In a ratcheting pipe cutter this pawl carries the squeeze of the handle to the toothed blade. Datum: the pawl's pin, in mm, x towards the grips, y up, handles shut.

- Pin 4.9 diameter, in a fork 17.3 wide inside.
- Blade 2.3 thick, in the middle plane, turning about (-9.5, 52.5). Its tooth tips lie 44 and its roots 40.5 from there. At the end of a stroke the driven tooth's flank is near (21, 24).
- A second pawl, 10.5 wide, works in the middle plane and must pass inside this one.
- A coil spring round the pin needs 10 of width, and presses on the pawl to hold it to the teeth.
- A 3 mm anchor pin crosses the fork at (6.5, -5.5). It takes the spring's other end, and stops the pawl's tail when no tooth is in the way.
- The body has a lug on each side, 5.7 to 8.2 from the middle plane, with a nose near (-7.5, -1.4). When the handle has opened 30° about its pivot at (-17, 2), the nose must meet the pawl and lift it off the teeth.
- Load: 2,350 N on the tooth.
- Gritty, oiled now and then. 100,000 wanted yearly.

Something 10.5 mm wide must pass through the middle, yet the push has to reach a 2.3 mm blade there. A U of sheet steel does both: two legs on the pin and a bridge across their ends, whose front edge bites the tooth about 31 mm from the pin.

The sheet is 2.5 mm thick and the U 16 mm wide. That leaves 11 mm inside, 0.25 mm clear on each side of the other pawl, and 0.65 mm a side in the fork. The legs bear on the pin at 2,350 / (2 × 2.5 × 4.9) = 96 MPa. The bridge is 6 mm long, as it bends between the legs under the tooth load.

Steel C45 is bent soft, with an inner radius of 3.75 mm, 1.5 thicknesses, then hardened to 48 HRC for the biting edge. At this volume a progressive die pierces, notches and bends it. The legs' outline includes the tail on which the spring presses.

The model, in CadQuery:

```python
"""Drive pawl, drawn with its pin at the origin and x along the bridge's 6 mm.
At the end of a stroke it stands turned about 95 degrees anticlockwise from this."""

from math import cos, radians, sin, tan
import cadquery as cq

PIN = 5  # nominal: the pin itself is 4.9
PLAY = 0.1  # taken off the pin and added to this hole, so 0.2 between them
PAWL_BEND = 1.5  # inner radius, in thicknesses
DRIVE = dict(hole=PIN + PLAY, sheet=2.5, reach=29.6, lean=44, bridge=6, half=8,
             leg=[(13.8, -6.6, 10), (9.5, -2.7, 3), (9.6, 4.1, 1), (6, 1.8, 1.2), (1.2, 7, 5), (-3.8, 4.3, 1.3), (-6.7, 5.8, 1.2),
                  (-9.4, 0.7, 1.2), (-5, -0.8, 1.3), (-4.8, -3.9, 3), (2.9, -12.8, 10)])  # its toe meets the lug's nose, its tail the anchor pin


def polar(centre, radius, angle):
    return centre[0] + radius * cos(radians(angle)), centre[1] + radius * sin(radians(angle))


def rounded(plane, corners):
    """A closed outline through (x, y, radius) corners, the first of them sharp."""
    points = [cq.Vector(x, y) for x, y, _ in corners]
    outline = cq.Workplane(plane).moveTo(*corners[0][:2])
    for i in range(1, len(corners)):
        corner, radius = points[i], corners[i][2]
        if radius == 0:
            outline = outline.lineTo(corner.x, corner.y)
            continue
        before = (points[i - 1] - corner).normalized()
        after = (points[(i + 1) % len(points)] - corner).normalized()
        half_angle = before.getAngle(after) / 2
        setback = radius / tan(half_angle)
        start = corner + before * setback
        middle = corner + (before + after).normalized() * (radius / sin(half_angle) - radius)
        end = corner + after * setback
        outline = outline.lineTo(start.x, start.y).threePointArc((middle.x, middle.y), (end.x, end.y))
    return outline.close()


def bridge(pawl):
    """The bridge's rear and front end along x, and its outer face in y."""
    x, y = polar((0, 0), pawl["reach"], -pawl["lean"])
    return x - pawl["bridge"], x, y - pawl["sheet"]


def pawl_leg(pawl):
    """A leg's outline, from the bridge's front end round the pin to its rear end."""
    rear, front, back = bridge(pawl)
    y = back + pawl["sheet"] * (1 + PAWL_BEND) + 1.5
    return [(front, y - 1, 1), *pawl["leg"], (rear, y, 1.5)]


pawl = DRIVE

rear, front, back = bridge(pawl)
half, t, r = pawl["half"], pawl["sheet"], pawl["sheet"] * PAWL_BEND
section = [(10, half, 0), (back, half, r + t), (back, -half, r + t), (10, -half, 0),
           (10, t - half, 0), (back + t, t - half, r), (back + t, half - t, r), (10, half - t, 0)]
channel = rounded("YZ", section).extrude(30, both=True)

result = (
    rounded("XY", [(rear, back, 0), (front, back, 0), *pawl_leg(pawl)])
    .moveTo(0, 0)
    .circle(pawl["hole"] / 2)
    .extrude(half, both=True)
    .intersect(channel)
)
```
